The cover of a low vehicle is a folded skin that needs a wall on its right. That wall must let the batteries out. Datum: x from the front face, z from the floor, y from the centreline.

1. The skin's edge lies at y = 223.1. Its outer faces are at x = 0 and 1300, z = 203 on the end steps and z = 285 on the roof. The steps are 212 mm long. Its folds have 2 mm inside and 3.9 mm outside radius.
2. The skin ends at z = 50. Its lower corners are open up to z = 69, and the wall's should match, 59 mm long.
3. A battery pack 228 mm wide slides out at x = 890, up to z = 247.
4. The pack's door is screwed to the frame behind, through 10 mm spacers at x = 762 and 1018, z = 110 and 240. The cover drops on from above and needs play there.
5. A 6 mm key enters at x = 550.4, z = 250.
6. No load but knocks and handling. 30 a year.

Nothing on this wall needs a fold, so it is a flat laser-cut sheet of 1.9 mm DC01. It laps the skin's edge and is welded along it. Its corners follow the skin's bends, 3.9 mm outside and 2 mm inside, so the seam can be ground flush before the whole cover is painted.

The doorway is 234 mm wide and reaches z = 254, 3 mm clear of the pack on each side and 7 mm above it. It is open at the bottom, so no sill stands in the way of the pack. The 31 mm band above the doorway is held straight by the welded roof.

The door's spacers pass through 15 mm holes. Their 2.5 mm of play all round lets the door sit on the frame wherever the cover has settled. An 11 mm hole admits the key.

The lower corner notches match the skin's open corners. They are rounded by 10 mm inside and 4 mm at the lip.

The model, in FreeCAD:

```python
"""Right side, drawn lying flat: x is the brief's x, and y is its height z.
The outer face, at y = 225 in the brief, is z = 0 here; the sheet grows inward from it."""

import FreeCAD as App
import Part
from FreeCAD import Vector

BOTH = (-1, 1)
GUARD = 1.52
SKIN = 1.9
LID = 3.04
FRAME = 4.76
HEAVY = 6.35
BEND = {GUARD: 2, SKIN: 2, LID: 3.2, FRAME: 5, HEAVY: 6.5}
LENGTH = 1300
TOP = 285
SKIRT = 50
STEP_LENGTH, STEP_Z = 212, 203
MID = LENGTH / 2
NOTCH_LENGTH, NOTCH_Z, NOTCH_R, NOTCH_LIP_R = 59, 69, 10, 4
BATTERY_X = 890
DOOR_OPENING = 234
DOOR_TOP = 254
DOOR_SCREWS, DOOR_SPACER_HOLE = [(a * (DOOR_OPENING / 2 + 11), z) for a in BOTH for z in (110, 240)], 15
DRIVE_X = 430
COLUMN_Z = (90, 249)
DISC_Z = COLUMN_Z[1]
LIFT_RANGE = (-12, 18)
FOLLOWER_D = 22
LIFT_THROW = 15
LIFT_CRANK_X = 58
LIFT_CRANK_T = 14
LIFT_SLACK = 1 - LIFT_RANGE[0]  # free travel of the lift inside the vehicle; here it only helps to place the key's hole
LIFT_Z = DISC_Z - LIFT_SLACK - FOLLOWER_D / 2 + LIFT_THROW
LIFT_BLOCK_SECTION = (76.2, 25.4)
LIFT_BLOCK_X = LIFT_CRANK_X + LIFT_CRANK_T + 1
LIFT_MOTOR = dict(box=(-38, 38, 62, 44), can=(42, 88, 10), shaft=(12, 38), screw=5, holes=[(a * 31, b * 18) for a in BOTH for b in BOTH])
WORM_AT = (DRIVE_X + LIFT_BLOCK_X + LIFT_BLOCK_SECTION[1] + LIFT_MOTOR["box"][3] / 2, LIFT_Z + LIFT_MOTOR["can"][2])
KEY_HOLE = 11


def round_off(sheet, corners, r):
    """Rounds the corners of the sheet that lie at these points."""
    middles = [Vector(x, y, SKIN / 2) for x, y in corners]
    edges = [e for e in sheet.Edges if any(e.CenterOfMass.distanceToPoint(m) < 0.01 for m in middles)]
    return sheet.makeFillet(r, edges)


def corner_notches(length):
    """The cut-outs at both lower corners of a wall that is centred on u = 0."""
    inner = length / 2 - NOTCH_LENGTH
    return [Part.makeBox(NOTCH_LENGTH + 1, NOTCH_Z - SKIRT + 1, SKIN, Vector(x, SKIRT - 1, 0)) for x in (-length / 2 - 1, inner)]


def stepped(inset, bottom, step, top):
    """The side outline of the body, from the foot of the front face over the top to the rear."""
    half = [(inset, bottom), (inset, step), (STEP_LENGTH + inset, step), (STEP_LENGTH + inset, top)]
    return half + [(LENGTH - x, z) for x, z in half[::-1]]


def door_opening():
    left, right = BATTERY_X - DOOR_OPENING / 2, BATTERY_X + DOOR_OPENING / 2
    opening = Part.makeBox(DOOR_OPENING, DOOR_TOP, SKIN, Vector(left, 0, 0))
    return round_off(opening, [(left, DOOR_TOP), (right, DOOR_TOP)], 8)


door = True

outline = stepped(0, SKIRT, STEP_Z, TOP)
wire = Part.makePolygon([Vector(x, z, 0) for x, z in outline + outline[:1]])
part = Part.Face(wire).extrude(Vector(0, 0, SKIN))
part = part.cut([notch.translated(Vector(MID, 0, 0)) for notch in corner_notches(LENGTH)])

part = round_off(part, [outline[k] for k in (1, 3, 4, 6)], BEND[SKIN] + SKIN)
part = round_off(part, [outline[k] for k in (2, 5)], BEND[SKIN])
notch_sides = (NOTCH_LENGTH, LENGTH - NOTCH_LENGTH)
part = round_off(part, [(x, NOTCH_Z) for x in notch_sides], NOTCH_R)
part = round_off(part, [(x, SKIRT) for x in notch_sides], NOTCH_LIP_R)

if door:
    cuts = [door_opening()]
    for x, z in DOOR_SCREWS:
        cuts.append(Part.makeCylinder(DOOR_SPACER_HOLE / 2, SKIN, Vector(BATTERY_X + x, z, 0)))
    cuts.append(Part.makeCylinder(KEY_HOLE / 2, SKIN, Vector(*WORM_AT, 0)))
    part = part.cut(cuts)

result = part
Part.show(result)
```
